Lid and battery tray of a small quadcopter, 10,000 a year, to be made cheaply. Datum: the aircraft's centre, x sideways, y aft.

It screws to eight posts with M3 threads, at (±12.3, -79), (±17.5, ±31.5) and (±9, 87). A 300 g battery lies on top and pulls 3 g, so 9 N. Two 20 mm wide straps, centred at y ±16.5, pass underneath and come up beside the plate, inside covers that start at x 19.7.

An XT60 panel plug sits from below at (0, 78). Its body is 15.6 x 8.2 mm, with M2.5 screws at x ±10.7, and users push on it with 60 N. At full tilt the camera's 16.6 mm lens rises through the plate's level, as far back as y -75. A small plug and lead pass at (0, -54.5). Propeller tips sweep past at x ±18.5, y ±82.

Everything here is flat, so it is routed from 2 mm phenolic laminate, which is cheap and needs no mould.

Between the middle posts the plate is 32 mm wide, so the straps come up beside it. Two windows, 22.6 x 25 mm, let the straps rise into the plate's own thickness under the battery. That leaves rails 4.7 mm wide. With 9 N at mid-span, their inner ends see about 4.5 x 27.5/6.3 = 20 MPa.

The battery plug is the hard case. Beside its 15.9 x 8.5 mm window and the screw holes only 9.3 mm of width is left. Treated as a beam between the post rows, 60 N gives about 450/6.2 = 73 MPa. Common phenolic takes about 100 MPa, so this wants a test.

The nose is notched back to y -70.5 for the lens, which leaves an ear at each front post. Nose and tail keep at least 2.6 mm from the propeller tips.

CAD program (CadQuery, mm):

```python
"""Top plate."""

import cadquery as cq

SIDES = (1, -1)
M25_HOLE = 2.7
M3_HOLE = 3.2
TOP_T = 2
FRONT_POST, MID_POST, REAR_POST = (12.3, -79), (17.5, 31.5), (9, 87)
FRONT_POSTS = [(s * FRONT_POST[0], FRONT_POST[1]) for s in SIDES]
MID_POSTS = [(s * MID_POST[0], t * MID_POST[1]) for t in SIDES for s in SIDES]
REAR_POSTS = [(s * REAR_POST[0], REAR_POST[1]) for s in SIDES]
POSTS = FRONT_POSTS + MID_POSTS + REAR_POSTS
EDGE_CHAMFER = 0.5
TOP_NOSE = [(9, -70.5, 2), (9, -82.3, 3.1), (15.4, -82.3, 3.1), (21.3, -30.5, 3), (16, -26.5, 2)]
TOP_TAIL = [(21.3, 30.5, 3), (20.6, 36, 5), (12.7, 54, 25), (12.7, 63, 8), (15.3, 69, 6), (15.3, 80, 8), (12.7, 90, 3)]
TOP_EDGE = TOP_NOSE + [(16, 26.5, 2)] + TOP_TAIL + [(3, 93, 2)]
WINDOW_R = 3
STRAP_Y = 16.5
STRAP_WINDOW = (22.6, 25)
GPS_LEAD_Y, GPS_LEAD_HOLE = -54.5, (7, 3)
PLUG_Y = 78
PLUG = (15.6, 8.2, 11)
PLUG_SCREW_X = 10.7
PLUG_WINDOW = (PLUG[0] + 0.3, PLUG[1] + 0.3)


def outline(corners):
    """A face through corners (x, y, radius)."""
    points = [c[:2] for c in corners]
    face = cq.Sketch().polygon(points + points[:1])
    for x, y, radius in corners:
        face = face.reset().vertices(cq.selectors.NearestToPointSelector((x, y, 0))).fillet(radius)
    return face.reset()


def about_y(half):
    return half + [(-x, *rest) for x, *rest in reversed(half)]


plate = (
    cq.Workplane("XY")
    .placeSketch(outline(about_y(TOP_EDGE)))
    .extrude(TOP_T)
    .faces(">Z")
    .edges()
    .chamfer(EDGE_CHAMFER)
)

for places, size, radius in (
    ([(0, s * STRAP_Y) for s in SIDES], STRAP_WINDOW, WINDOW_R),
    ([(0, PLUG_Y)], PLUG_WINDOW, 1.2),
    ([(0, GPS_LEAD_Y)], GPS_LEAD_HOLE, 1.2),
):
    window = cq.Sketch().push(places).rect(*size).reset().vertices().fillet(radius).reset()
    plate = plate.cut(cq.Workplane("XY").placeSketch(window).extrude(TOP_T))

top = cq.Workplane("XY", origin=(0, 0, TOP_T))
for places, d in ((POSTS, M3_HOLE), ([(s * PLUG_SCREW_X, PLUG_Y) for s in SIDES], M25_HOLE)):
    plate = plate.copyWorkplane(top).pushPoints(places).hole(d)

result = plate
```
